A robot's base axis must turn 170° each way and stop at 170.3°, with one pin for both directions. The pin, 8 mm thick, moves on radius 65 and stands at 180° when the arm is centred. This loose piece rests at 0°, is struck from either side with up to 4.8 kN, and pushes against a rubber strip 14 wide and 12 high on each side, moving up to 50°. Heights count from the floor of its ring channel, which spans radii 57 to 75. A fixed flange fills radius 57.5 inward. A fixed ring lies over the channel from 15 to 21.35, open between radii 60.5 and 75 for 60° each way. The pin's tip is at 22.5, and the turning flange above is at 27. 300 a year, indoors, lightly greased.

The pin passes above the ring and the rubber lies below it, so the piece has a broad foot and a narrow nose through the ring's opening. I mill it from C45 flat bar and blacken it.

The foot covers 40° and radii 58 to 74.5, with 0.5 mm to the walls and to the ring above. Its inner edge stays 2.5 mm under the ring, which keeps a blow from tipping it out.

The nose spans 15° and ends at 26.5. Bending at its root is 4.8 kN × 10 mm on a section of 12.5 × 17.6, about 74 MPa.

Each flank has a hollow of 8.2 mm at 9.7° from the middle, exactly where the pin must stop. The pin beds in it over 6.5 × 4 mm at about 185 MPa; on a flat flank it would touch along a line. The hollows are drilled before the nose is cut round, as the drill would otherwise run off the flank.

The part in build123d (millimetres):

```python
"""Stop slider. z runs up the base axis, and the channel's floor lies at z = 144."""

import math
from collections import namedtuple
from build123d import *

Cut = namedtuple("Cut", "kind d up top depth at", defaults=([(0, 0)],))
Gear = namedtuple("Gear", "flange pcd screws m body seat thick length out out_screws out_m pin_at pin bore hub cup spigot", defaults=(0,))
Stop = namedtuple("Stop", "pin radius bearing proud width")
ORIGIN = [(0, 0)]
PITCH = {1.4: 0.3, 2: 0.4, 2.5: 0.45, 3: 0.5, 4: 0.7, 5: 0.8, 6: 1, 8: 1.25, 10: 1.5, 12: 1, 18: 1, 40: 1.5}  # fine from M12 on
LEAD_IN, COUNTERSINK = 0.5, 1.15  # the countersink takes ISO 10642 M2


def polar(radius, angle, centre=(0, 0)):
    return (centre[0] + radius * math.cos(math.radians(angle)), centre[1] + radius * math.sin(math.radians(angle)))


def bolt_circle(pcd, count, centre=(0, 0), start=0):
    return [polar(pcd / 2, start + 360 * k / count, centre) for k in range(count)]


RANGES = ((-170, 170), (-170, 50), (-110, 155), (-175, 175), (-120, 120), (-350, 350))
UNIT_OD = 115  # flange diameter
UNIT_FT = 9  # flange thickness
UNIT_PCD = 102  # flange bolt circle
UNIT_N = 12  # flange screws
UNIT_BODY = 90  # body diameter below and above the flange, h7 below
UNIT_DEPTH = 27.5  # body below the seat
UNIT_OUTZ = 21  # output face above the seat
UNIT_BORE = 29  # free bore for cables
UNIT_OUTD = 76  # output face diameter
UNIT_OPCD = 57  # output bolt circle
UNIT_ON = 12  # output threads
UNIT_OM = 4  # output thread
UNIT_IND = 42  # input end diameter, h7
GEAR_1 = Gear(UNIT_OD, UNIT_PCD, UNIT_N, 4, UNIT_BODY, UNIT_OUTZ - UNIT_FT, UNIT_FT, UNIT_DEPTH + UNIT_OUTZ, UNIT_OUTD,
              bolt_circle(UNIT_OPCD, UNIT_ON), UNIT_OM, [polar(UNIT_OPCD / 2, 15)], (4, 12), UNIT_BORE, UNIT_IND, 63.5)
OUTPUT_1 = 171
STOP_1 = Stop((8, 20), 65, 180, 4.5, 8.2)
OVERRUN = 0.3  # degrees from a range's end to its buffer
A1_SEAT = OUTPUT_1 - GEAR_1.seat - GEAR_1.thick
A1_FLANGE_T = 6
DECK = (A1_SEAT - A1_FLANGE_T - 10, A1_SEAT - A1_FLANGE_T)
SLIDER_FOOT = ((58, 74.5), (DECK[1], A1_SEAT + GEAR_1.thick - 0.5), -20, 20)
SLIDER_NOSE = ((61, 73.5), (SLIDER_FOOT[1][1], OUTPUT_1 - 0.5), -7.5, 7.5)
SLIDER_CUTS = [Cut("sink", STOP_1.width, "+Z", SLIDER_NOSE[1][1], STOP_1.proud + 0.5, [polar(STOP_1.radius, side * (180 - RANGES[0][1] - OVERRUN)) for side in (1, -1)])]
WAYS = {"+X": (1, 0, 0), "-X": (-1, 0, 0), "+Y": (0, 1, 0), "-Y": (0, -1, 0), "+Z": (0, 0, 1), "-Z": (0, 0, -1)}
LESS = Mode.SUBTRACT


def spot(axis, level, at=(0, 0)):
    return {"X": (level, *at), "Y": (at[0], level, at[1]), "Z": (*at, level)}[axis[-1]]


def facing(up, level, at=(0, 0), turn=0):
    """A place whose z points toward `up`, and whose x lies `turn` degrees round from the first axis across."""
    return Plane(spot(up, level, at), spot(up, 0, polar(1, turn)), WAYS[up]).location


def cylinder(axis, d, start, end, at=(0, 0), end_d=None):
    plane = Plane(facing(("+" if end > start else "-") + axis[-1], start, at, 17))
    return Solid.make_cone(d / 2, end_d / 2, abs(end - start), plane) if end_d else Solid.make_cylinder(d / 2, abs(end - start), plane)


def boss(axis, d, start, end, at=ORIGIN, end_d=None, mode=Mode.ADD):
    add([cylinder(axis, d, start, end, p, end_d) for p in at], mode=mode)


def bore(axis, d, start, end, at=ORIGIN, end_d=None):
    boss(axis, d, start, end, at, end_d, LESS)


def sector(radii, levels, start, end):
    """A part of a ring about z, between two bearings."""
    side = Wire.make_polygon([(*polar(radii[i], start), levels[j]) for i, j in ((0, 0), (1, 0), (1, 1), (0, 1))])
    return Solid.revolve(Face(side), end - start, Axis.Z)


def tap_drill(d):
    return round(d - PITCH[d] + 0.001, 2 if d < 3 else 1)


def machine(cuts):
    for cut in cuts:
        down = -1 if cut.up[0] == "+" else 1
        bore(cut.up, cut.d, cut.top, cut.top + down * cut.depth, cut.at)
        if cut.kind == "tap":
            bore(cut.up, tap_drill(cut.d), cut.top, cut.top + down * (cut.depth + 3 * PITCH[cut.d]), cut.at)
        if cone := {"seat": LEAD_IN, "countersink": COUNTERSINK}.get(cut.kind):
            bore(cut.up, cut.d + 2 * cone, cut.top, cut.top + down * cone, cut.at, cut.d)


with BuildPart() as slider:
    add(sector(*SLIDER_FOOT))
    add(sector(*SLIDER_NOSE))
    machine(SLIDER_CUTS)

result = slider.part
```
